Nylon wheels that run in a damp hall need a bearing seat that stays true as the plastic swells and creeps. The seat takes one sealed ball bearing, 12 x 28 x 8 mm, put in from the wheel's outer side and held both ways; the nylon is moulded round the part, within a hub 40 mm in outside diameter and 17.5 long that needs at least 3 mm of wall. The radial load reaches 520 N at 78 rpm, and the yearly need is 2,000.

Steel keeps the fit that nylon would lose. With 2,000 rings a year and several cuts on each, free-cutting steel turned from bar in one chucking is the quick way, and it keeps seat and outside concentric.

The seat is 27.98 mm, a light press for the bearing. A shoulder with a 25 mm eye stops the outer ring and leaves the inner one free. On the open side a groove of 29.4 x 1.3 mm takes a standard 28 mm circlip, and a chamfer at the mouth leads the bearing in.

The outside is 33 mm. That leaves 1.8 mm of steel behind the groove and 3.5 mm of nylon in the hub. It is knurled, so the plastic can neither turn nor slide on it. The ring is 12.5 mm long, just enough for shoulder, bearing, circlip and mouth. The land outside the groove is 1.7 mm, less than the 2.1 that DIN 472 gives for the circlip's full load, but even 520 N sideways would shear its 157 mm² at only 3.3 MPa. Zinc plating keeps off rust, with the seat left bare for its fit.

The model, in build123d:

```python
"""Roller core. The steel seat that the nylon is moulded round; damp and creep leave its fit alone. The bearing is pressed in from outside, onto a shoulder, and a circlip keeps it there.

z = 0 is the inner end of the wheel's hub, and z runs outward; the ring begins 2 mm above it. The knurl isn't drawn."""

from build123d import *

ROLLER_SHOULDER = 3.5
ROLLER_BEARING = (12, 28, 8)  # 6001
ROLLER_SEAT, ROLLER_MOUTH = ROLLER_BEARING[1] - 0.02, ROLLER_SHOULDER + ROLLER_BEARING[2]  # N7, in the steel core
CORE_D, CORE_EYE, CORE_FROM, CORE_TO = 33, 25, 2, 14.5  # knurled, and moulded in
RING_GROOVE = (29.4, 1.3)  # DIN 472, bore 28


def outline(points, plane=Plane.XY):
    """A closed sketch through corners (u, v) or (u, v, radius)."""
    with BuildSketch(plane) as sketch:
        Polygon(*[p[:2] for p in points], align=None)
        for p in points:
            if len(p) > 2:
                fillet(sketch.vertices().sort_by_distance((p[0], p[1], 0))[0], p[2])
    return sketch.sketch


def section(points):
    """The half section (radius, z) of a round piece."""
    return outline(points, Plane.XZ)


radius, seat, eye = CORE_D / 2, ROLLER_SEAT / 2, CORE_EYE / 2
groove, lip = RING_GROOVE[0] / 2, ROLLER_MOUTH + RING_GROOVE[1]
with BuildPart() as part:
    revolve(section([(eye, CORE_FROM), (radius, CORE_FROM), (radius, CORE_TO), (seat + 0.3, CORE_TO), (seat, CORE_TO - 0.8), (seat, lip), (groove, lip),
                     (groove, ROLLER_MOUTH), (seat, ROLLER_MOUTH), (seat, ROLLER_SHOULDER), (eye, ROLLER_SHOULDER)]))

result = part.part
```
